- Holds 10 litres of pesticide under a spraying drone; 200 a year, 10,000 euros of tooling for the whole product.
- Datum: the tank's top plane, at the craft's centre; y forward.
- Four hangers end in this plane at (±151, ±58) mm. M5 screws come up to them through bushes 8 mm thick and 42 mm long, with 18 mm flanges below. No screw may be wetted.
- The body box lies 31 mm above and ends at y = 190. The filler cap is 123 mm across and must lift past it; its neck welds into a 104.7 mm hole.
- Legs leave 360 mm of width.
- An outlet welds into a 20 mm hole at the lowest point. With its valve it needs 53 mm of height, above a clamp 267 mm down.
- Loads: 105 N of liquid, 3 g on landing, 0.05 bar inside.
- It must drain fully and not slosh freely.

The shape is hollow, deep and made 200 times a year, so I choose rotational moulding in HDPE, which resists the liquid. The process wants an even wall, here 2.5 mm, and rounded edges.

The body is 340 mm square. Its floor slopes about 15° to a sump 212 mm down, just above the room that the valve needs. A prow carries the filler to y = 266, where the cap clears the box by 14 mm; its floor slopes back so that nothing stays in it.

Recesses in the sides leave ledges 42 mm thick for the bushes. Tubes of 9.5 mm are moulded through them, so the screws stay dry. The ledges are level inside, and hold a film until rinsed. The prow shifts the load forward, so at 3 g, with the tank's own weight, the two front flanges carry about 130 N each, or 0.7 MPa.

A hollow 98 mm deep in the roof breaks up the slosh, and an 18 mm tube through the tank drains it. The tank should fill to 10.4 litres, to be measured.

The model, in CadQuery:

```python
"""Tank."""

import math
import cadquery as cq

TANK_WALL = 2.5
TANK_HALF = 170
TANK_CORNER = 24
BAND = 46
BAND_ROUND = 12
BELLY_HALF, BELLY_FOOT_HALF, TANK_ROUND, SIDE_DEPTH, FUNNEL_DEPTH, SUMP_DEPTH = 166, 163, 18, 122, 156, 212
RECESS_HALF, RECESS_BACK, LEDGE, RECESS_ROUND = 85, 138, 42, 4
GUSSET_HALF, GUSSET_KNEE, GUSSET_FOOT = 29, 64, 116
SUMP_R, SUMP_CONE, SUMP_ROUND = 22, 80, 8
FILLER_Y, FILLER_HOLE, OUTLET_HOLE = 266, 104.7, 20  # the filler is cut by a 4 1/8 inch hole saw
PROW_HALF, PROW_TOP, PROW_FOOT, PROW_SLOPE, PROW_ROUND = 72, -14, -92, 17, 8  # the tank fills to the prow's roof and no higher: 10.4 litres
BLEND, RIM_ROUND = 3, 6  # of the hollow and the raised edges
BAFFLE_HALF, BAFFLE_FLOOR_HALF, BAFFLE_DEPTH, BAFFLE_ROUND = 118, 66, 98, 12  # a hollow in the roof breaks up the slosh
DRAIN_Y, DRAIN_D = -46, 18  # wash water leaves that hollow by a tube moulded through the tank
HANGERS = [(x, y) for x in (-151, 151) for y in (-58, 58)]  # the tank lies on four bushes under the ledges of its side recesses
HANGER_HOLE = 9.5  # moulded through, so that no screw is wetted


def sin(degrees):
    return math.sin(math.radians(degrees))


def cos(degrees):
    return math.cos(math.radians(degrees))


def tan(degrees):
    return math.tan(math.radians(degrees))


Z = cq.Vector(0, 0, 1)


def rod(at, direction, d, length):
    return cq.Workplane(obj=cq.Solid.makeCylinder(d / 2, length, cq.Vector(*at), direction))


def block(x0, x1, y0, y1, z0, z1):
    return cq.Workplane(origin=(x0, y0, z0)).box(x1 - x0, y1 - y0, z1 - z0, centered=False)


def square(half, z, radius=0):
    corners = [(-half, -half, z), (half, -half, z), (half, half, z), (-half, half, z)]
    wire = cq.Wire.makePolygon(corners, close=True)
    return wire.fillet2D(radius, wire.Vertices()) if radius else wire


def grown(sections, amount):
    """A body through the sections, grown all round so that its edges are rounded."""
    core = cq.Workplane(obj=cq.Solid.makeLoft(sections, True))
    skin = max(core.shell(amount).shells().vals(), key=lambda shell: shell.Area())
    return cq.Workplane(obj=cq.Solid.makeSolid(skin))


def blend(body, parts, radius):
    """Rounds the edges along which the parts of the body meet."""
    old = cq.Compound.makeCompound([edge for part in parts for edge in part.edges().vals()])

    def is_new(edge):
        points = [edge.positionAt(t) for t in (0.3, 0.6)]
        return all(cq.Vertex.makeVertex(*p.toTuple()).distance(old) > 1e-3 for p in points)

    return body.edges().filter(is_new).fillet(radius)


def joined(body, piece, radius):
    return blend(body.union(piece), (body, piece), radius)


def carved(body, piece, radius):
    return blend(body.cut(piece), (body, piece), radius)


def prow(inset):
    """A round nose that carries the filler clear of the frame; its floor drains into the tank."""
    half, root = PROW_HALF - inset, TANK_HALF - 40
    floor = cq.Plane(origin=(0, TANK_HALF, PROW_FOOT), xDir=(1, 0, 0), normal=(0, -sin(PROW_SLOPE), cos(PROW_SLOPE)))
    above_floor = cq.Workplane(floor).workplane(offset=inset).rect(4 * TANK_HALF, 4 * TANK_HALF).extrude(TANK_HALF)
    return (
        cq.Workplane(origin=(0, (root + FILLER_Y) / 2, PROW_TOP - inset))
        .slot2D(FILLER_Y - root + 2 * half, 2 * half, 90)
        .extrude(-SUMP_DEPTH)
        .intersect(above_floor)
        .edges("not |Z")
        .fillet(PROW_ROUND - inset)
        .intersect(block(-TANK_HALF, TANK_HALF, root + 10, 2 * TANK_HALF + 10, -SUMP_DEPTH, 10))
    )


def recess(inset):
    """The room under the band in the tank's right side, with a gusset in its middle."""
    r, out, under = RECESS_ROUND, TANK_HALF, -FUNNEL_DEPTH
    lean = math.atan2(BELLY_HALF - RECESS_BACK, GUSSET_FOOT - GUSSET_KNEE)
    back, foot = RECESS_BACK + r, -GUSSET_FOOT - r * math.tan(lean / 2)
    under_gusset = [(back, under), (out, under), (out, foot + (out - back) / math.tan(lean)), (back, foot)]
    side = GUSSET_HALF + 2 * r
    passage = grown([cq.Wire.makePolygon([(x, y, z) for x, z in under_gusset], close=True) for y in (-side, side)], r + inset)
    room = (
        block(RECESS_BACK - inset, out + 30, GUSSET_HALF - inset, RECESS_HALF + inset, under - 30, inset - LEDGE)
        .edges()
        .fillet(r + inset)
    )
    room = room.union(room.mirror("XZ"))
    return joined(room, passage, RIM_ROUND - inset)


def tank_form(inset=0):
    """The tank's outside, or with an inset its inside."""
    band, corner, r = TANK_HALF - BAND_ROUND, TANK_CORNER - BAND_ROUND, TANK_ROUND
    form = grown([square(band, -BAND_ROUND, corner), square(band, BAND_ROUND - BAND, corner)], BAND_ROUND - inset)
    belly = grown([square(BELLY_HALF - r, -r - 4), square(BELLY_FOOT_HALF - r, r - SIDE_DEPTH), square(15, r - FUNNEL_DEPTH)], r - inset)
    form = joined(form, belly, BLEND + inset)
    form = joined(form, prow(inset), BLEND + inset)

    sump = (
        cq.Workplane("XZ")
        .polyline([(0, inset - SUMP_DEPTH), (SUMP_R - inset * tan(22.5), inset - SUMP_DEPTH),
                   (SUMP_R + SUMP_CONE - inset * math.sqrt(2), SUMP_CONE - SUMP_DEPTH), (0, SUMP_CONE - SUMP_DEPTH)])
        .close()
        .revolve(360, (0, 0), (0, 1))
        .edges("<Z")
        .fillet(SUMP_ROUND - inset)
    )
    form = form.union(sump)

    room = recess(inset)
    rooms = room
    for turn in (180, 270):
        rooms = rooms.union(room.rotate((0, 0, 0), (0, 0, 1), turn))
    form = carved(form, rooms, RIM_ROUND - inset)

    baffle = grown([square(BAFFLE_HALF - BAFFLE_ROUND, BAFFLE_ROUND), square(BAFFLE_FLOOR_HALF - BAFFLE_ROUND, BAFFLE_ROUND - BAFFLE_DEPTH)], BAFFLE_ROUND + inset)
    form = carved(form, baffle, RIM_ROUND - inset)
    form = carved(form, rod((0, DRAIN_Y, 0), -Z, DRAIN_D + 2 * inset, SUMP_DEPTH), RIM_ROUND - inset)
    return form.cut(cq.Workplane().pushPoints(HANGERS).circle(HANGER_HOLE / 2 + inset).extrude(-LEDGE - 1))


def tank_holes():
    return [((0, FILLER_Y, PROW_TOP), -Z, FILLER_HOLE, 6), ((0, 0, -SUMP_DEPTH), Z, OUTLET_HOLE, 6)]


tank = tank_form().cut(tank_form(TANK_WALL))
for drilled in tank_holes():
    tank = tank.cut(rod(*drilled))

result = tank
```
